- An upright wall between two batteries on a drone's deck. It ties deck, battery dock and roof together and carries the latches.
- Datum: front lower corner; distances run backward and up.
- Gap between the batteries' walls: 11.5 mm, open to 156 mm back. In one of the two gaps, runners on a battery stand 2.4 mm into it. In both gaps, the screws from deck, roof and dock lie 6 mm from that battery's wall.
- M3 screws enter from the deck at 36 and 126 back; from the roof, 86.2 up, at 26, 51 and 126 back; from the dock, on the front edge, at 14.5 and 62.5 up.
- Up to two latches, each with an M3 screw from behind, seat 119.5 back, at 23 and 61.7 up. Between them, from 37.5 to 56 up, the wall must keep the batteries apart to the very rear.
- Each battery is pushed home with up to 60 N.
- 1,000 a year, as light as is sensible.

All the screws come in through the edges, so the plate must be thick enough to tap there. 6.35 mm plate leaves 1.7 mm on each side of an M3 thread and more than 2 mm of air to each battery's wall; the runners clear it by about 0.4 mm. 6061 taps cleanly, and the loads don't call for a stronger alloy.

The profile is laser-cut, then the edges are drilled and tapped in a jig. Bent sheet with flanges would be lighter, but the flanges would eat into the gap.

I cut away all but a rim 7 mm wide, just deep enough for the threads. A diagonal strut about 6 mm wide splits the large opening, so that the dock, which pulls the front edge forward as a battery is pushed home, doesn't rack the frame. A tongue runs back between the two latch seats to keep the batteries apart, with a window of its own.

The model, in CadQuery:

```python
"""Partition, drawn lying flat: x points forward and y up. The datum, the front lower corner, is at x = -24, y = 21.52."""

import cadquery as cq

BAY = 40  # between the two plates
PLATE_T = 1.52
DECK = BAY / 2 + PLATE_T
RIB_T = 6.35  # thickness of the plate
PARTITION_SCREWS_X = (-150, -60)
ROOF_SCREWS_X = (-150, -50)
COVER_SCREW_X = -75
BATT_L = 140
BATT_W = 76
BATT_H = 65
BATT_NOSE = 18
LATCH_L = 34
LATCH_FOOT = 3
RAIL_H = 10
DOCK_X = -24
BATT_X = DOCK_X + PLATE_T - BATT_L - BATT_NOSE
BATT_Z = DECK + RAIL_H + 32.3
HAT = BATT_Z + BATT_W - BATT_H / 2 + 0.4  # over the battery that stands on edge
DOCK_SCREWS_Z, LATCHES_Z, FENDER_Z = (36, 84), (44.5, 83.2), (59, 77.5)

LATCH_X = BATT_X + LATCH_L + LATCH_FOOT
RIM = 7
SCREW_D = 3


def rib_blank():
    """A wall between two batteries. A latch lies above and one below its fender."""
    rear, (low, high) = ROOF_SCREWS_X[0] - 5, FENDER_Z
    x0, x1, z0, z1 = LATCH_X + RIM, DOCK_X - RIM, DECK + RIM, HAT - RIM
    # corners (x, y, radius)
    fender = [(LATCH_X, high, 0.6), (BATT_X, high, 2), (BATT_X, low, 2), (LATCH_X, low, 3)]
    edge = [
        (rear, DECK, 1),
        (DOCK_X, DECK, 1),
        (DOCK_X, HAT, 1),
        (rear, HAT, 1),
        (rear, z1, 2),
        (LATCH_X, z1, 0.6),
        *fender,
        (LATCH_X, z0, 4),
        (rear, z0, 2),
    ]
    blank = cq.Workplane("XY").polyline([(x, y) for x, y, _ in edge]).close().extrude(RIB_T)
    for x, y, r in edge:
        blank = blank.edges(cq.selectors.NearestToPointSelector((x, y, RIB_T / 2))).fillet(r)

    windows = [
        [(x0, z0), (-112, z0), (-66, z1), (x0, z1)],
        [(-105, z0), (x1, z0), (x1, z1), (-59, z1)],
    ]
    for window in windows:
        blank = blank.cut(cq.Workplane("XY").polyline(window).close().extrude(RIB_T).edges("|Z").fillet(4))

    fender_window = (
        cq.Workplane("XY")
        .center(LATCH_X + 2 - LATCH_L / 2, (low + high) / 2)
        .rect(LATCH_L - 2, high - low - 10)
        .extrude(RIB_T)
        .edges("|Z")
        .fillet(3)
    )
    return blank.cut(fender_window)


def screw_holes(plane, origin, spots, depth):
    """Bores into the edge of the plate, halfway through its thickness."""
    return cq.Workplane(plane, origin=origin).pushPoints([(s, 0) for s in spots]).circle(SCREW_D / 2).extrude(depth)


mid = RIB_T / 2

result = (
    rib_blank()
    .cut(screw_holes("XZ", (0, DECK, mid), PARTITION_SCREWS_X, -RIM))
    .cut(screw_holes("XZ", (0, HAT, mid), (*ROOF_SCREWS_X, COVER_SCREW_X), RIM + 0.1))
    .cut(screw_holes("YZ", (DOCK_X, 0, mid), DOCK_SCREWS_Z, -RIM))
    .cut(screw_holes("YZ", (LATCH_X, 0, mid), LATCHES_Z, RIM))
)
```
